A small servo motor needs a pinion on its 1.5 mm shaft, whose end is knurled to 1.58 mm over 1.6 mm. Measured from the pinion's lower face, the nylon wheel that it drives (51 teeth, module 0.3, 20 degrees, profile shift -0.45 in room air, teeth thinned by 0.06 mm for backlash) lies between 0.4 and 1.4 mm, with its axis 9.0 mm away, and a fixed ceiling lies at 1.85 mm. The reduction is 5.67:1. Motor and pinion go in together through a 4.2 mm hole. The shaft reverses constantly, at up to 18,300 rpm, and stalls at 2 mN·m; 300,000 motors a year are fitted.

Nine teeth give the ratio and close the 9.0 mm centres exactly: 0.3 x (9 + 51)/2. So few teeth would be undercut at the root, so the profile is shifted outward by 0.45 of a module, as far as the wheel's is shifted inward, and the centres stay at 9.0 mm. That makes the pinion 3.57 mm across, and it passes the 4.2 mm hole.

The root is 2.2 mm across, which leaves only 0.36 mm round the bore. Plastic that thin would be likely to split on the knurl, so the pinion is free-cutting brass, turned and drilled from rod and then hobbed. The tooth force is small: 0.002/0.00135 = 1.5 N.

The bore is 1.5 mm, so the 1.58 mm knurl bites in and holds without a key or glue. A 0.08 mm lead-in starts it straight. At 1.6 mm high, the pinion overlaps the wheel on both sides and stays 0.25 mm below the ceiling.

CAD program (build123d, mm):

```python
"""Motor pinion."""

import math
from functools import cache
from build123d import *

DRAFT = 0.5
LEAD_IN = 0.3
STAGES = [
    (0.3, 9, 51, 0.45, 20, 0.06),
    (0.3, 10, 52, 0.4, 20, 0.05),
    (0.4, 10, 36, 0.25, 25, 0.07),  # the two slow stages have broad-footed teeth, to bear the stall torque
    (0.5, 12, 33, 0.3, 25, 0.05),  # the play in the bearings adds 0.02 to 0.04 to each backlash
]
PINION_Z = (23.1, 24.7)
MOTOR_SHAFT_D = 1.5
PINION_BORE = MOTOR_SHAFT_D
PINION_LEAD_IN = 0.08


def tan(degrees):
    return math.tan(math.radians(degrees))


def polar(radius, degrees):
    return Vector(radius, 0).rotate(Axis.Z, degrees)


def involute(degrees):
    return tan(degrees) - math.radians(degrees)


def toothed(module, count, shift, pressure_angle, backlash=0, phase=0):
    """Involute gear outline with round roots; a tooth points along the phase angle."""
    pitch_r = module * count / 2
    base_r = pitch_r * math.cos(math.radians(pressure_angle))
    tip_r, root_r = pitch_r + module * (1 + shift), pitch_r - module * (1.25 - shift)
    foot_r = root_r + module / 4
    start_r = max(base_r, foot_r)

    def half_tooth(radius):
        thickness = math.pi / 2 + 2 * shift * tan(pressure_angle) - backlash / module
        return math.degrees(thickness / count + involute(pressure_angle) - involute(math.degrees(math.acos(min(base_r / radius, 1)))))

    # a flank is one arc, or two on the sharply curved teeth of the smallest pinions
    stations = (0, 0.5, 1) if count > 10 else (0, 0.1, 0.33, 0.65, 1)
    step, radii, edges = 360 / count, [start_r + (tip_r - start_r) * at for at in stations], []
    for k in range(count):
        middle = phase + k * step
        back, front = ([polar(r, middle + side * half_tooth(r)) for r in radii] for side in (-1, 1))
        edges += [Edge.make_three_point_arc(*flank[i:i + 3]) for flank in (back, front) for i in range(0, len(radii) - 1, 2)]
        edges.append(Edge.make_three_point_arc(back[-1], polar(tip_r, middle), front[-1]))
        foot, next_foot = polar(foot_r, middle + half_tooth(foot_r)), polar(foot_r, middle + step - half_tooth(foot_r))
        edges.append(Edge.make_three_point_arc(foot, polar(root_r, middle + step / 2), next_foot))
        if start_r > foot_r:
            edges += [Edge.make_line(front[0], foot), Edge.make_line(back[0], polar(foot_r, middle - half_tooth(foot_r)))]
    face = Face(Wire(edges))
    return face if face.normal_at().Z > 0 else -face


def pinion_outline(stage):
    module, count, _, shift, pressure_angle, _ = STAGES[stage]
    return toothed(module, count, shift, pressure_angle, phase=180 if stage else 0)


def turned(*points, x=0, y=0):
    """A solid of revolution about an upright axis at x, y, from (radius, z) points."""
    section = Face(Wire.make_polygon([(x + r, y, z) for r, z in points]))
    return Solid.revolve(section, 360, Axis((x, y, 0), (0, 0, 1)))


def socket(d, mouth_z, end_z, x=0, y=0, lead=LEAD_IN, draft=DRAFT):
    """A cored hole with a lead-in at its mouth; d is its size at the far end."""
    way = math.copysign(1, end_z - mouth_z)
    mouth_r = d / 2 + (abs(end_z - mouth_z) - lead) * tan(draft)
    throat = [(mouth_r, mouth_z + way * lead)] if lead else []
    return turned((0, mouth_z), (mouth_r + lead, mouth_z), *throat, (d / 2, end_z), (0, end_z), x=x, y=y)


@cache
def make_motor_pinion():
    with BuildPart() as pinion:
        extrude(pinion_outline(0), PINION_Z[1] - PINION_Z[0])
        add(socket(PINION_BORE, 0, PINION_Z[1] - PINION_Z[0], lead=PINION_LEAD_IN, draft=0), mode=Mode.SUBTRACT)
    return pinion.part


result = make_motor_pinion()
```
